Inside a liquid cold plate, coolant must reach the middle of a fin block and leave at both ends. This part directs it. Sizes in mm from the room's centre, x right, y rearward.

- It rests on fin tips: 100 fins running along y, 49.75 wide in all and 44 long.
- The room round it is 62 x 54 with corner radii of 5, and its ceiling is 0.7 above the tips.
- The inlet header in the ceiling is 48 x 5, long side along x. Round it runs a 1.5 O-ring, its centre line 2.3 outside the header, in a groove 1 deep. The part must press it by 15 to 30%.
- The outlet is a 5 mm hole in the ceiling at (16.5, −24), and must stay open.
- Pressure across the part is under 0.05 bar. PG25 coolant, no aluminium.
- It is dropped in by hand, 2,000 times a year, and must not be able to go in wrong.

With so little pressure across it, thin sheet will do, and the seal sets the thickness. Sheet of 0.5 leaves 0.7 − 0.5 + 1 = 1.2 for the 1.5 cord, a 20% squeeze. I laser-cut it from stainless, then tumble and passivate it.

The outline follows the room with 0.2 of play all round. A central slot, 50 x 3, opens every channel at its middle, and its ends stay inside the O-ring.

A full rectangle would cover the outlet hole. So the front edge is scooped back by a shallow arc, to y = −18 at the centre, which frees nearly all of the hole. It also uncovers the last 4 of the middle fins, a small loss. The rear edge has the same arc, which makes the plate symmetrical: either way round and either face up, it fits.

The model, in FreeCAD:

```python
"""Flow plate."""

import FreeCAD as App
import Part
from FreeCAD import Vector

FIN_PITCH = 0.5
FINS = 100
ROOM_W = 62
ROOM_L = 54
ROOM_R = 5
FLOW_T, JET_W, SCALLOP_X, SCALLOP_Y, PLAY = 0.5, 3, 24, 18, 0.2

edge = ROOM_L / 2 - PLAY
radius = (SCALLOP_X**2 + (edge - SCALLOP_Y) ** 2) / (2 * (edge - SCALLOP_Y))

width = ROOM_W - 2 * PLAY
plate = Part.makeBox(width, 2 * edge, FLOW_T, Vector(-width / 2, -edge, 0))
corners = [e for e in plate.Edges if abs(e.tangentAt(e.FirstParameter).z) > 0.9]
plate = plate.makeFillet(ROOM_R - PLAY, corners)

r = JET_W / 2
end = FINS * FIN_PITCH / 2
x = end - r
outline = Part.Wire([
    Part.LineSegment(Vector(-x, -r, 0), Vector(x, -r, 0)).toShape(),
    Part.Arc(Vector(x, -r, 0), Vector(end, 0, 0), Vector(x, r, 0)).toShape(),
    Part.LineSegment(Vector(x, r, 0), Vector(-x, r, 0)).toShape(),
    Part.Arc(Vector(-x, r, 0), Vector(-end, 0, 0), Vector(-x, -r, 0)).toShape(),
])
jet = Part.Face(outline).extrude(Vector(0, 0, FLOW_T))
plate = plate.cut(jet)

for y in (-SCALLOP_Y - radius, SCALLOP_Y + radius):
    plate = plate.cut(Part.makeCylinder(radius, FLOW_T, Vector(0, y, 0)))

result = plate
Part.show(result)
```
